The flat steel door of an outdoor charger needs a dark front panel that frames its display and lamps and hides the heads of the studs behind. Acrylic foam tape, 0.6 mm thick, holds the panel and the lamp lenses to the door. Taking the panel's middle as the datum, the display housing is 209.4 x 147.4 mm and centred 31 mm higher; three lamp lenses of 19 x 10.5 mm and 3 mm thick sit at 37 mm spacing, 150 mm higher; stud heads lie at up to 90 mm to each side and from 146 mm below to 150 mm above. A card reader works through the panel 120 mm below the datum, drivers touch and knock the surface, the sun shines on it, the air falls to -25 °C, and 2,000 panels are needed a year.

The card reader rules out metal, which would screen it. Polycarbonate takes knocks, and a dark, UV-stabilised sheet needs no paint.

All the features go straight through a flat panel, so at 2,000 a year I rout it from sheet and save an injection mould. The sheet is 3 mm thick, so the lenses finish flush with it.

The outline is 240 x 360 mm with 30 mm corners. It covers every stud head and leaves a 15 mm frame on each side of the display. The window is 210 x 148 mm, 0.3 mm clear all round. From 20 down to -25 °C the plastic shrinks more than the steel door by about 0.05 mm per metre and kelvin, which closes up to 0.24 mm of that at the sides.

The lamp openings have 0.15 mm round each lens. That does not stay clear: 150 mm from the panel's middle they move 0.34 mm against the door at -25 °C, and 0.45 mm the other way when the sun heats the panel to 80 °C. The panel then pushes the lenses along by up to 0.3 mm, which their 0.6 mm foam tape takes in shear. Inside corners of 1.5 mm radius let a 2.5 mm cutter do every opening. The area over the reader stays solid.

The model, in CadQuery:

```python
"""Fascia."""

import cadquery as cq

FASCIA_W, FASCIA_H, FASCIA_R, FASCIA_Z = 240, 360, 30, 380
FASCIA_T = 3
WINDOW_W, WINDOW_H, WINDOW_R, WINDOW_Z = 210, 148, 1.5, 411
LAMP_W, LAMP_H, LAMP_PITCH, LAMP_Z = 19, 10.5, 37, 530
LAMP_XS = (-LAMP_PITCH, 0, LAMP_PITCH)
t = FASCIA_T
edge = 0
lamp = (LAMP_W + 0.3, LAMP_H + 0.3)

window = (
    cq.Workplane("XY")
    .center(0, WINDOW_Z - FASCIA_Z)
    .rect(WINDOW_W + 2 * edge, WINDOW_H + 2 * edge)
    .extrude(t)
    .edges("|Z")
    .fillet(WINDOW_R + edge)
)

lamps = (
    cq.Workplane("XY")
    .pushPoints([(x, LAMP_Z - FASCIA_Z) for x in LAMP_XS])
    .rect(*lamp)
    .extrude(t)
    .edges("|Z")
    .fillet(WINDOW_R)
)

sheet = (
    cq.Workplane("XY")
    .rect(FASCIA_W - 2 * edge, FASCIA_H - 2 * edge)
    .extrude(t)
    .edges("|Z")
    .fillet(FASCIA_R - edge)
    .cut(window)
    .cut(lamps)
)

result = sheet
```
